A stereo viewer tilts on a motor between two equal side plates. Each plate links the motor to the optics in front. Datum: the tilt axis, with forward and up positive.

- Motor flange: 76 mm across, with four M5 screws on a 60 mm circle.
- Optics plate: its rear face stands upright at 624 mm forward. Joined permanently.
- Rear plate: its front face is 91 mm behind the axis and 112 mm high, centred 10 mm up. Joined permanently.
- An eye display stands outside each plate on two M6 studs, at 537 mm forward, 93 mm down and 53 mm up. Its 155 × 87 mm picture, centred 20 mm down, must be seen through the plate.
- A mirror block, 110 mm high and centred 20 mm down, goes in sideways through the plate once the optics plate is joined. It stands against that plate's rear face and reaches back to 478 mm forward. Its mirrors stay in the opening and stand out 15 mm past the plate.
- Cables cross between the two sides.
- Load: the motor's 300 N m peak, shared by both plates.
- 40 a year.

Everything this plate joins lies in one plane, so flat sheet is enough. It is laser-cut from 5052-H32, which welds well, and all openings come from the same cut.

It tapers from 330 mm high at the optics to 96 mm at the rear. At the tilt axis it is still about 140 mm high, and 150 N m gives roughly 8 MPa before the holes are counted. Strength doesn't set the thickness. I choose 6 mm because it gives the M6 studs six turns of thread.

The picture's window is 120 mm high and open at the front edge, where the optics plate closes it. So the mirror block passes with 5 mm to spare above and below. Strips of 25 mm below and 185 mm above carry on to that plate. A 90 mm hole in the middle passes the cables.

The part in CadQuery (millimetres):

```python
"""Viewer cheek. x runs to the rear and y up; the tilt axis lies at TILT_AT, not at the origin."""

import cadquery as cq

SKIN = 3  # wall of the viewer's hood, behind the rear plate
TILT_AT = (700, 1310)
HOOD_BACK = 800
OPTICS_Y = 70
EYES_Z = 1290
DISPLAY_Y = 163
DISPLAY_POSTS = [(0, -73), (0, 73)]
THICKNESS = 6

rear = HOOD_BACK - SKIN - 6
front = OPTICS_Y + 6

# the light's way
window_x0, window_x1 = OPTICS_Y - 10, DISPLAY_Y + 92
window = (
    cq.Workplane("XY")
    .moveTo((window_x0 + window_x1) / 2, EYES_Z)
    .rect(window_x1 - window_x0, 120)
    .extrude(THICKNESS)
    .edges("|Z")
    .fillet(6)
)

cheek = (
    cq.Workplane("XY")
    .polyline([(front, 1205), (360, 1205), (rear, 1272), (rear, 1368), (300, 1535), (front, 1535)])
    .close()
    .extrude(THICKNESS)
    .edges(cq.selectors.NearestToPointSelector((360, 1205, THICKNESS / 2)))
    .fillet(30)
    .edges(cq.selectors.NearestToPointSelector((300, 1535, THICKNESS / 2)))
    .fillet(40)
    .cut(window)
)

cheek = (
    cheek.pushPoints([(DISPLAY_Y + x, EYES_Z + y) for x, y in DISPLAY_POSTS])
    .circle(6 / 2)
    .cutThruAll()
    .pushPoints([(450, 1350)])
    .circle(90 / 2)
    .cutThruAll()
    .center(*TILT_AT)
    .polarArray(60 / 2, 45, 360, 4)
    .circle(5.5 / 2)
    .cutThruAll()
)

result = cheek
```
